Please design the rail along each long edge of a carrier's deck frame. The deck is 1000 long, and 2 mm caps close the rail's ends within that length.

With x from the middle, 25 mm square cross tubes butt against the rail's inner side at x 0, ±300 and ±487.5. A 3 mm deck sheet lies on top, flush with the tubes. Four M6 screws hold it at x ±167 and ±487.5, on the rail's middle line; only the top face can be reached. The threaded inserts have a 9 mm body, 14 long, and a countersunk head of 11.

A load slid on over the edge can put 1.4 kN on any 400 mm of the rail. It lives outdoors. 400 a year.

To sit flush with its cross tubes the rail is the same height: S235 tube, 25 × 25 × 1.5, sawn to 996 mm so that the two caps make up 1000.

The longest span between cross tubes is 300 mm. At 3.5 N/mm that gives 3.5 × 300² / 8 = 39 N m. With a screw hole near mid-span the section is about 0.7 cm³, so the stress is close to 55 MPa and a thicker wall would only add weight.

A 1.5 mm wall is too thin to tap, which is why the screws go into inserts set from above. Their 9 mm holes are countersunk to 11, so the heads lie flush and the sheet rests on the tube. The holes pierce the top wall only.

The part in CadQuery (millimetres):

```python
"""Side rail."""

import cadquery as cq

THIN = 2
DECK_L = 1000
RAIL = (25, 1.5, 3)
RAIL_X = (DECK_L - RAIL[0]) / 2
SCREW_X = (-RAIL_X, -167, 167, RAIL_X)
RIVET_NUT_D, RIVET_HEAD_D = 9, 11

RAIL_LENGTHS = {"side rail": DECK_L - 2 * THIN}
RAIL_NUTS = {"side rail": SCREW_X}


def make_deck_tube(kind):
    """Rails have countersunk holes for rivet nuts."""
    size, wall, corner = RAIL
    length = RAIL_LENGTHS[kind]
    bore = (
        cq.Workplane("XY")
        .box(length, size - 2 * wall, size - 2 * wall)
        .edges("|X")
        .fillet(corner - wall)
    )
    return (
        cq.Workplane("XY")
        .box(length, size, size)
        .edges("|X")
        .fillet(corner)
        .cut(bore)
        .faces(">Z")
        .workplane(origin=(0, 0, 0))
        .pushPoints([(x, 0) for x in RAIL_NUTS[kind]])
        .cskHole(RIVET_NUT_D, RIVET_HEAD_D, 90, depth=2 * wall)
    )


result = make_deck_tube("side rail")
```
